- Bridges the brake at the rear of a robot's wrist joint; carries the encoder reader, a cable tube's bearing and the drive board.
- Heights from the joint's mouth, rearward.
- Stands on a Ø62.5 plate at 89.5, held by M3 screws on Ø56 at 45, 165 and 285°. The plate's own three M3 screws lie on the same circle at 0, 120 and 240°; their heads, Ø5.5, stand 3 mm proud of it.
- Brake below: Ø48, up to 100.5. Its lead comes out at 104°, the encoder's at 240°.
- Encoder reader: its back lies at 111.5; two M3 screws on Ø42 at 150 and 330°.
- Tube bearing: outside Ø19, 5 wide, from 111.7 to 116.7, bonded in.
- Board: underside at 122.5 on three 5 mm M3 standoffs, on Ø56 at 60, 180 and 300°.
- The board's transistors hang 1 mm below it in a row 35 × 6, centred at x −2, y 15.8. Allow 10 W, led off through a 1.5 mm soft pad squeezed to 1.2.
- 1200 a year.

The board's heat must get past the brake, so support and heat path are one piece of 6061-T6. It is turned as a cup, Ø62.5 outside and Ø50 inside, which clears the brake by 1 mm. Three 31 mm gaps are then milled in its wall; they let the leads out, clear the heads of the plate's own screws and leave three legs, 22 mm long.

The legs have about 460 mm² of section together. Ten watts warm them by 10 × 22 / (0.167 × 460) = 2.9 K from end to end.

A boss 2.8 mm high stands under the transistors: 5 − 1 − 2.8 leaves the 1.2 mm that the pad wants.

The tube's bearing goes in from the brake's side against a 0.8 mm lip, and the encoder reader then shuts its seat. The standoffs' threads lie over the legs, so they are blind and 7 mm deep.

CAD program (build123d, mm):

```python
"""Encoder plate 17."""

import math
from types import SimpleNamespace as Sizes
from build123d import *

SEAM = 1  # running gap between two links
PITCH = {2.5: 0.45, 3: 0.5, 4: 0.7, 5: 0.8, 6: 1, 8: 1.25}
CLEAR = {2.5: 2.9, 3: 3.4, 4: 4.5, 5: 5.5, 6: 6.6, 8: 9}
HEAD = {2.5: 4.5, 3: 5.5, 4: 7, 5: 8.5, 6: 10, 8: 13}
BALL = {6001: (12, 28, 8), 6800: (10, 19, 5), 6802: (15, 24, 5), 6803: (17, 26, 5), 6804: (20, 32, 7), 6805: (25, 37, 7)}
BOND = 0.06
LEAD_IN = 0.4


def cartridge(**sizes):
    """One size of joint, with the heights of its faces above the pod's mouth. Screw circles are (thread, circle, count), pins (diameter, circle, length), spokes (width, root radius)."""
    j = Sizes(**sizes)
    j.z_face = -SEAM - j.band
    j.z_tube = j.z_face + 10
    j.z_cap = 0.5
    j.z_gear = j.z_cap + j.cap
    j.z_roller = j.z_gear + 1
    j.z_shoulder = j.z_roller + j.roller[2]
    j.z_seat = j.z_gear + j.flange
    j.z_spline = j.z_shoulder + j.hub
    j.z_front = j.z_spline - 2 - BALL[j.front][2]
    j.z_sensor = j.z_spline + j.cup
    j.z_motor = j.z_sensor + j.sensor
    j.z_wall = j.z_motor + 3 + j.shaft_seal[2]
    j.z_stack = j.z_wall + 1 + j.winding
    j.z_plate = j.z_stack + j.stack + j.winding + 2.5
    j.z_brake = j.z_plate + 4
    j.z_rear = j.z_brake - 1 - BALL[j.rear][2]
    j.z_ring = j.z_brake + j.brake[1] + 1
    j.z_encoder = j.z_brake + j.post
    j.z_steady = j.z_encoder + 0.2
    j.z_back = j.z_encoder + ENCODER_PLATE
    j.z_board = j.z_back + BOARD_POST
    return j


ENCODER_PLATE = 6
BOARD_POST = 5
BOARD_CIRCLE = 56
BRIDGE_AT, BRIDGE_PAD, HEAT_BOSS = (-2, 15.8), (35, 6, 1.5), 2.8  # the row of power transistors, 1 high, squeezes its pad to 1.2 on a boss of the encoder plate
POSTS = (60, 180, 300)
LEG_SCREWS = (45, 165, 285)
HEAD_SCREWS = (150, 330)
SMALL = cartridge(name="17", spigot=72, band=10, radial=(4, 16), axial=(4, 60, 8), output=(4, 32, 8), pocket=20, pilot=20,
                  roller=(40, 65, 10), nose=48, seal=(56, 4), cap=5.5, outer=85, flange=8, mount=(3, 79.5, 12), tail=74, bore=61.5, lip=30,
                  hub=6, spline=(60, 6.5, 48), spline_screws=(3, 54, 12), teeth=43.2, cup=24, boss=(34, 19, 3), cup_screws=(4, 26, 8), cup_pins=(3, 28, 8), cup_plate=4,
                  sensor=7, spoke=(11, 3), rear_screws=(3, 68, 8), shaft=(17, 15.4, 12), shaft_seal=(18, 24, 3), front=6802, rear=6803,
                  stator=(50, 35, 26), stack=14, winding=4, rim=1.6, barrel=61.5, posts=BOARD_CIRCLE, brake=(48, 11, 42), brake_seat=(16, 14.6), ring=(14, 34, 22), post=22, tube=(10, 8), steady=6800)


def sin(a):
    return math.sin(math.radians(a))


def cos(a):
    return math.cos(math.radians(a))


def polar(r, a, z=0):
    return Vector(r * cos(a), r * sin(a), z)


def outline(points, plane=Plane.XZ):
    with BuildSketch(plane) as sketch:
        Polygon(*points, align=None)
    return sketch.sketch


DOWN = Vector(0, 0, -1)


def broken(profile):
    """A turned profile of (diameter, z) as (radius, z); a third size chamfers that corner."""
    points, out = [Vector(p[0] / 2, p[1]) for p in profile], []
    for k, p in enumerate(points):
        near = (points[k - 1], points[(k + 1) % len(points)])
        out += [p + (q - p).normalized() * profile[k][2] for q in near] if len(profile[k]) > 2 else [p]
    return [(p.X, p.Y) for p in out]


def turn(profile, mode=Mode.ADD):
    revolve(outline(broken(profile)), Axis.Z, mode=mode)


def circle(d, angles, z):
    return [polar(d / 2, a, z) for a in angles]


def holes(spots, along, d, depth, through=False, tap=None, sink=None, bore=None, ream=False, above=0):
    """Like holes. tap: the pitch of a thread of diameter d; sink: a countersink's diameter; bore: a counterbore's diameter and depth; above: how far the face rises round the mouth."""
    return [Sizes(at=Vector(p), along=Vector(along).normalized(), d=d, depth=depth, through=through, tap=tap, sink=sink, bore=bore, ream=ream, above=above) for p in spots]


def tapped(spots, along, m, depth, **more):
    return holes(spots, along, m, depth, tap=PITCH[m], **more)


def cleared(spots, along, m, depth, sunk=0, **more):
    return holes(spots, along, CLEAR[m], depth, through=True, bore=(HEAD[m] + 0.5, sunk) if sunk else None, **more)


def drill(pattern):
    tools = []
    for h in pattern:
        top, end = -h.above - 0.02, h.depth + 0.02 * h.through
        mouth = [(h.bore[0], top), (h.bore[0], h.bore[1]), (h.d, h.bore[1])] if h.bore else [(h.sink - 2 * top, top), (h.d, (h.sink - h.d) / 2)] if h.sink else [(h.d, top)]
        pilot = [(h.d - h.tap, end), (h.d - h.tap, end + 3 * h.tap)] if h.tap and not h.through else []
        points = [(0, top), *mouth, (h.d, end), *pilot]
        side = Face(Wire.make_polygon([(d / 2, 0, z) for d, z in [*points, (0, points[-1][1])]]))
        tools.append(Plane(h.at, z_dir=h.along).location * Solid.revolve(side, 360, Axis.Z))
    add(tools, mode=Mode.SUBTRACT, clean=False)


def encoder_plate_profile(j, stock=0):
    """A cup over the brake, whose wall is milled away to three legs. They lead the drive board's heat down into the motor housing. stock: for the boss on its back.
    The tube's bearing is bonded in from the brake's side against a lip, and the encoder reader shuts it in."""
    _, d, width = BALL[j.steady]
    seat, lip, wall, floor, back = d + BOND / 2, d - 3, j.posts - 6, j.z_steady + width, j.z_back + stock
    return [(seat, j.z_encoder, LEAD_IN), (wall, j.z_encoder), (wall, j.z_brake, 0.3), (j.barrel + 1, j.z_brake, 0.3), (j.barrel + 1, back), (lip, back), (lip, floor), (seat, floor)]


def leg_gap(j):
    return round(0.55 * j.posts)


def heat_boss(j):
    with BuildSketch(Plane.XY.offset(j.z_back)) as sketch:
        with Locations(BRIDGE_AT):
            Rectangle(*BRIDGE_PAD[:2])
    return sketch.sketch


def encoder_plate_holes(j):
    return (cleared(circle(j.posts, LEG_SCREWS, j.z_back), DOWN, 3, j.z_back - j.z_brake) + tapped(circle(j.ring[1] + 8, HEAD_SCREWS, j.z_back), DOWN, 3, ENCODER_PLATE, through=True)
            + tapped(circle(BOARD_CIRCLE, POSTS, j.z_back), DOWN, 3, ENCODER_PLATE + (j is SMALL), through=j is not SMALL))


j = SMALL

with BuildPart() as part:
    turn(encoder_plate_profile(j))
    with BuildSketch(Plane.XY.offset(j.z_brake)):
        with PolarLocations(j.posts / 2, len(POSTS)):
            Rectangle(j.posts / 2, leg_gap(j))
    extrude(amount=j.post, mode=Mode.SUBTRACT)
    extrude(heat_boss(j), HEAT_BOSS)
    drill(encoder_plate_holes(j))

result = part.part
```
